Please design the arm for the moving end of a cable chain. It sits on the back of a picker's vertical arm, which runs at up to 1.5 m/s and stops within 13 mm.

Datum: the centreline of the arm's back face, at the lower of two M4 threads. Seen from behind, those threads lie 2 mm to the right of the centreline, 70 apart in height, in a wall only 4 mm thick. The chain runs parallel to the arm. Its end piece is 34 wide and has two M4 holes, 55 above the datum, 21.5 and 36.5 behind the arm's face. Its sole faces sideways and lies 11 to the left of the centreline.

Chain and hoses pull up or down with about 30 N at each stop. Leave a place for a cable tie just above the chain's end. Yearly quantity: 600.

The two mounting faces stand square to each other, so one bend joins them. The part is laser cut from DC01 and painted.

The chain pulls up and down, and the leg that carries it stands edge-on to that pull. So 2 mm of sheet is stiff enough: 30 N at 29 mm from the arm is 0.9 N m, and the screws, 70 apart, take it with about 12 N each. That also suits the thin wall they sit in.

The bracket is 119 high, which covers both arm screws and leaves room above the chain's holes for a 14 × 4 slot that takes a cable tie. The rear leg reaches 47 mm behind the arm, just past the chain's edge. Its lower rear corner carries nothing and is cut off at a slant.

The part in FreeCAD (millimetres):

```python
"""Chain bracket. x points back from the arm, y to the right as seen from behind, z up from the bracket's lower edge; the brief's datum is at (18, 0, 30)."""

import math

import FreeCAD as App
import Part
from FreeCAD import Vector

ARM_Z = 373
ARM_BACK = 18
ARM_BRACKET_Z, ARM_BRACKET_H, ARM_BRACKET_SCREWS, TIE_SLOT = 688, 119, (30, 100), ((52, 102), 14, 4)
CHAIN_X, CHAIN_Y, CHAIN_W, CHAIN_H, CHAIN_PITCH = 47, -2, 34, 18, 20
CHAIN_LINKS = 38
FIRST_BENT = 27
BENT_LINKS = 9
CHAIN_FIXED_Z = 696
CHAIN_HOLE = 10
CHAIN_HOLES = (-7.5, 7.5)
CHAIN_MOVING_Z = CHAIN_FIXED_Z + CHAIN_PITCH * (2 * FIRST_BENT + BENT_LINKS - CHAIN_LINKS - 3)
BRACKET_T = 2
CLEAR = {3: 3.4, 4: 4.5, 5: 5.5, 6: 6.6, 8: 9, 10: 11}
X = Vector(1, 0, 0)
Y = Vector(0, 1, 0)


def holes(points, out, d, depth):
    """Holes in the face that looks along out."""
    return [Part.makeCylinder(d / 2, depth, Vector(*p), out * -1) for p in points]


def obround(at, length, width, y):
    """An upright slot around at (x, z), in the plane at y."""
    x, z = at
    r, h = width / 2, (length - width) / 2
    a, b = Vector(x - r, y, z - h), Vector(x + r, y, z - h)
    c, d = Vector(x + r, y, z + h), Vector(x - r, y, z + h)
    edges = [
        Part.Arc(a, Vector(x, y, z - h - r), b).toShape(),
        Part.LineSegment(b, c).toShape(),
        Part.Arc(c, Vector(x, y, z + h + r), d).toShape(),
        Part.LineSegment(d, a).toShape(),
    ]
    return Part.Face(Part.Wire(edges))


def folded(thickness, radius, left, front, back, right):
    """The section of a sheet bent once, with its outer faces at left and front."""
    outer = radius + thickness
    cx, cy = left + outer, front + outer
    k = math.sqrt(0.5)
    p = [
        Vector(left, back, 0),
        Vector(left, cy, 0),
        Vector(cx, front, 0),
        Vector(right, front, 0),
        Vector(right, front + thickness, 0),
        Vector(cx, front + thickness, 0),
        Vector(left + thickness, cy, 0),
        Vector(left + thickness, back, 0),
    ]
    edges = [
        Part.LineSegment(p[0], p[1]).toShape(),
        Part.Arc(p[1], Vector(cx - outer * k, cy - outer * k, 0), p[2]).toShape(),
        Part.LineSegment(p[2], p[3]).toShape(),
        Part.LineSegment(p[3], p[4]).toShape(),
        Part.LineSegment(p[4], p[5]).toShape(),
        Part.Arc(p[5], Vector(cx - radius * k, cy - radius * k, 0), p[6]).toShape(),
        Part.LineSegment(p[6], p[7]).toShape(),
        Part.LineSegment(p[7], p[0]).toShape(),
    ]
    return Part.Face(Part.Wire(edges))


CHAIN_SCREWS = [CHAIN_X + x for x in CHAIN_HOLES]
ARM_BRACKET_Y = CHAIN_Y - CHAIN_H / 2 - BRACKET_T

t, y, reach = BRACKET_T, ARM_BRACKET_Y, CHAIN_X + CHAIN_W / 2 + 1
bracket = folded(t, t, ARM_BACK, y, 14, reach).extrude(Vector(0, 0, ARM_BRACKET_H))

corner = Part.makePolygon([
    Vector(ARM_BACK + 12, 0, 0),
    Vector(reach, 0, 0),
    Vector(reach, 0, 54),
    Vector(ARM_BACK + 12, 0, 0),
])
cuts = [Part.Face(corner).extrude(Vector(0, -20, 0))]
cuts += holes([(ARM_BACK + t, 2, z) for z in ARM_BRACKET_SCREWS], X, CLEAR[4], t)
cuts += holes([(x, y, CHAIN_MOVING_Z + CHAIN_HOLE - ARM_Z - ARM_BRACKET_Z) for x in CHAIN_SCREWS], Y * -1, CLEAR[4], t)
cuts.append(obround(*TIE_SLOT, y).extrude(Vector(0, t, 0)))

for tool in cuts:
    bracket = bracket.cut(tool)

result = bracket.removeSplitter()
Part.show(result)
```
